At each end of an air cylinder, a tube on the cover must slip into a seal in the arriving piston. That shuts the main exhaust for the last 20 mm or so of travel. The air of that end's chamber flows through this tube the rest of the time: 491 mm² of piston at up to 2 m/s.

Zero is the floor of the tube's seat in the cover. The seat is 8 mm in diameter and 10 mm deep, with a groove 9 mm in diameter and 2 mm wide at its floor; a 6 mm air way continues below. The joint must be airtight and go together by pushing.

A polyurethane bumper 2.5 mm thick lies on the cover from 10 mm up and is to be held by the tube. With the piston at rest, the seal's 7.6 mm lip is 15 mm up and the bottom of the piston's 9 mm cavity is 37.5 mm up. Cushion peaks reach about 26 bar. 4,000 a year.

The seal runs on the outside, so that surface can have neither draft nor a parting line. That points to turning rather than moulding, and acetal rod turns cleanly and slides well.

Length is 36 mm, which leaves 1.5 mm to the cavity's bottom. The outside is 7.95 mm. It stays cylindrical up to 34.5 mm, then tapers to 6.5 mm at the nose to lead the seal on, so the lip is closed for just under 20 mm. The bore is 4.5 mm, or 15.9 mm². At 2 m/s the air passes at 2 x 491 / 15.9 = 62 m/s.

Two crossed slits, 5.5 mm deep, make four fingers with barbs of 8.7 mm. They spring through the 8 mm seat and open into the groove. An O-ring groove lies just above the slits, where the wall is whole again. A second groove, 7 mm in diameter and 2.65 mm wide, begins at the cover's face and holds the bumper.

The model, in build123d:

```python
"""Cushion tube."""

from build123d import *

TUBE_D, TUBE_BORE, TUBE_L, TUBE_SEAT, TUBE_PLAY = 8, 4.5, 36, 10, 0.05
TUBE_GLAND_Z, TUBE_GLAND_D, TUBE_NOSE = 7.5, 6.5, (6.5, 1.5)
BARB_D, BARB_L, TUBE_SLIT = 8.7, 1.8, (1.5, 5.5)  # four barbed fingers at the tube's heel
SMALL_GLAND_W = 1.5
BUMPER_GROOVE = (7, 2.65)
ON_BASE = (Align.CENTER, Align.CENTER, Align.MIN)


def outline(corners, radius=0):
    """A polygon; a corner's third number is its own radius."""
    with BuildSketch() as sketch:
        points = [c[:2] for c in corners]
        area = sum(a[0] * b[1] - a[1] * b[0] for a, b in zip(points, points[1:] + points[:1]))
        Polygon(*(points if area > 0 else points[::-1]), align=None)
        for c in corners:
            if r := c[2] if len(c) > 2 else radius:
                fillet(sketch.vertices().sort_by_distance((c[0], c[1], 0))[0], r)
    return sketch.sketch


def turned(steps):
    """Revolves a profile of (diameter, z) about z."""
    revolve(Plane.XZ * outline([(d / 2, z) for d, z in steps]), Axis.Z)


TUBE_STEPS = [(TUBE_D - 0.7, 0), (BARB_D, 1.2), (BARB_D, BARB_L), (TUBE_D - TUBE_PLAY, BARB_L), (TUBE_D - TUBE_PLAY, TUBE_L - TUBE_NOSE[1]), (TUBE_NOSE[0], TUBE_L)]


def gland(z, d, width=SMALL_GLAND_W):
    """A groove with its middle at z, down to the diameter d."""
    with BuildSketch(Plane.XY.offset(z)) as sketch:
        Circle(d)
        Circle(d / 2, mode=Mode.SUBTRACT)
    extrude(sketch.sketch, width / 2, both=True, mode=Mode.SUBTRACT)


with BuildPart() as tube:
    turned([(TUBE_BORE, 0), *TUBE_STEPS, (TUBE_BORE, TUBE_L)])
    gland(TUBE_GLAND_Z, TUBE_GLAND_D)
    gland(TUBE_SEAT + BUMPER_GROOVE[1] / 2, *BUMPER_GROOVE)
    with PolarLocations(0, 2, angular_range=180):
        Box(2 * TUBE_D, *TUBE_SLIT, align=ON_BASE, mode=Mode.SUBTRACT)

result = tube.part
```
